Modellers often need a servo to pull two rods at once, or a rod at an angle that a plain lever doesn't offer. Design a horn with throws in four directions.
- Fits a 25-tooth splined shaft, 5.9 mm over the tips, 5.3 mm at the roots, 3.8 mm long, pushed on by hand.
- A 2.6 x 7 mm tapping screw with a 5.2 mm head, 1.9 mm high, holds it to the shaft's end.
- The case's top lies 3.5 mm below the shaft's end, and rod ends pass between case and horn.
- Rods are 1.5 mm wire; throws from about 8 to 16 mm.
- Owners drill further holes between the given directions.
- Stall torque 0.71 N m, possibly all on one rod.
- Volume: 100,000 a year, one per servo.

A disc with four arms answers both needs: the arms carry the given throws, and the disc between them is free for drilling. The disc is 24 mm across and the arms reach 37.4 mm. Each arm has 1.6 mm holes at 7.5, 10.5, 13.5 and 16.5 mm.

Fine raised lines, 0.08 mm high, mark two radii and the diagonals for the owner's drill.

All the torque on one outer hole is 0.71 N m / 16.5 mm = 43 N. The arm is 2 mm thick and about 6 mm wide where it leaves the disc, so it sees 16 MPa. PA6-GF30 carries that easily; the spline's fine teeth are what need the glass filling.

The hub lifts the plate 3.5 mm, to clear rod ends. Its splined socket is 0.01 mm tight. A collar 0.65 mm high deepens the screw's recess to 1.65 mm, so most of the head is sunk.

The model, in build123d:

```python
"""Star horn."""

from math import atan, cos, hypot, pi, sin
from build123d import *

PUSH_FIT = 0.01
SPLINE_D = 5.9
SPLINE_ROOT = 5.3
SPLINE_TEETH = 25
HORN_TOP, HORN_THICK, HORN_SEAT, HORN_RECESS, HORN_BORE, HORN_HOLE = 5.5, 2, 4.5, 6.4, 2.7, 1.6
HUB_D, HUB_SOCKET = 8.8, 3.3  # a push fit on the spline
STAR_D, STAR_HOLES, STAR_TIP_R, STAR_ROOT, STAR_COLLAR, STAR_COLLAR_HEIGHT = 24, (7.5, 10.5, 13.5, 16.5), 2.2, 3.2, 8.4, 0.65
GUIDE_WIDTH, GUIDE_HEIGHT = 0.3, 0.08
DIMPLE_D = 2.2
DIMPLE_DEPTH = 0.15
PIP_D = 1.2
STAR_DIMPLE = (-5.5, -2.5)


def level(z):
    return Plane.XY.offset(z)


def section(points, x=0.0):
    """A half section as (r, z) corners, about the upright axis through x."""
    with BuildSketch(Plane.XZ) as half:
        Polygon(*[(x + r, z) for r, z in points], align=None)
    return half.sketch


def polar(r, angle):
    return r * cos(angle), r * sin(angle)


def serration(z, play=0.0):
    """The output spline at height z, grown by play on the diameter."""
    step, tip_r, root_r = 2 * pi / SPLINE_TEETH, (SPLINE_D + play) / 2, (SPLINE_ROOT + play) / 2
    tooth = [(root_r, -0.42), (tip_r, -0.1), (tip_r, 0.1), (root_r, 0.42)]
    with BuildSketch(level(z)) as plan:
        Polygon(*[polar(r, (k + share) * step) for k in range(SPLINE_TEETH) for r, share in tooth], align=None)
    return plan.sketch


def horn_hub():
    """Half section of the hub that the horn stands on."""
    return section([(0, 0), (HUB_D / 2 - 0.1, 0), (HUB_D / 2, HORN_TOP - HORN_THICK), (0, HORN_TOP - HORN_THICK)])


def horn_screw_seat(top):
    """Half section of the spline's lead-in, and of the horn screw's hole and recess."""
    with BuildSketch(Plane.XZ) as half:
        Polygon((0, 0), (SPLINE_D / 2 + 0.2, 0), (SPLINE_ROOT / 2 - 0.1, 0.6), (HORN_BORE / 2, 0.6), (HORN_BORE / 2, HORN_SEAT), (HORN_RECESS / 2 - 0.1, HORN_SEAT), (HORN_RECESS / 2, top), (0, top), align=None)
    return half.sketch


def dimple(place):
    """The ring-shaped dimple round a pip on a horn's top face."""
    with BuildPart() as ring:
        half = section([(PIP_D / 2, HORN_TOP), (PIP_D / 2 + 0.1, HORN_TOP - DIMPLE_DEPTH), (DIMPLE_D / 2, HORN_TOP)])
        with Locations(place):
            add(revolve(half, Axis.Z, mode=Mode.PRIVATE))
    return ring.part


collar_top, tip = HORN_TOP + STAR_COLLAR_HEIGHT, max(STAR_HOLES)
lean = atan((STAR_ROOT - STAR_TIP_R) / (tip - STAR_D / 2 + 1))
with BuildPart() as horn:
    with BuildSketch(level(HORN_TOP - HORN_THICK)) as plan:
        with BuildSketch(mode=Mode.PRIVATE) as arm:
            with BuildLine():
                x, y = tip + STAR_TIP_R * sin(lean), STAR_TIP_R * cos(lean)
                Polyline((x, y), (STAR_D / 2 - 1, STAR_ROOT), (STAR_D / 2 - 1, -STAR_ROOT), (x, -y))
                ThreePointArc((x, -y), (tip + STAR_TIP_R, 0), (x, y))
            make_face()
        Circle(STAR_D / 2)
        with PolarLocations(0, 4):
            add(arm.sketch)
        fillet([v for v in plan.vertices() if abs(hypot(v.X, v.Y) - STAR_D / 2) < 0.01], 1)
    extrude(amount=HORN_THICK, taper=1)
    fillet(horn.faces().sort_by(Axis.Z)[-1].edges(), 0.25)
    # raised guide lines for drilling further holes
    with BuildSketch(level(HORN_TOP)):
        for r in reversed(STAR_HOLES[:2]):
            Circle(r + GUIDE_WIDTH / 2)
            Circle(r - GUIDE_WIDTH / 2, mode=Mode.SUBTRACT)
        for angle in (45, 135):
            Rectangle(STAR_D - 1, GUIDE_WIDTH, rotation=angle)
    extrude(amount=GUIDE_HEIGHT)
    revolve(section([(0, HORN_TOP), (STAR_COLLAR / 2, HORN_TOP), (HORN_RECESS / 2 + 0.45, collar_top), (0, collar_top)]), Axis.Z)
    revolve(horn_hub(), Axis.Z)
    revolve(horn_screw_seat(collar_top), Axis.Z, mode=Mode.SUBTRACT)
    extrude(serration(0, -PUSH_FIT), HUB_SOCKET, mode=Mode.SUBTRACT)
    add(dimple(STAR_DIMPLE), mode=Mode.SUBTRACT)
    with BuildSketch(level(collar_top)):
        for r in STAR_HOLES:
            with PolarLocations(r, 4):
                Circle(HORN_HOLE / 2)
    extrude(amount=HORN_TOP - HORN_THICK - collar_top, mode=Mode.SUBTRACT)

result = horn.part
```
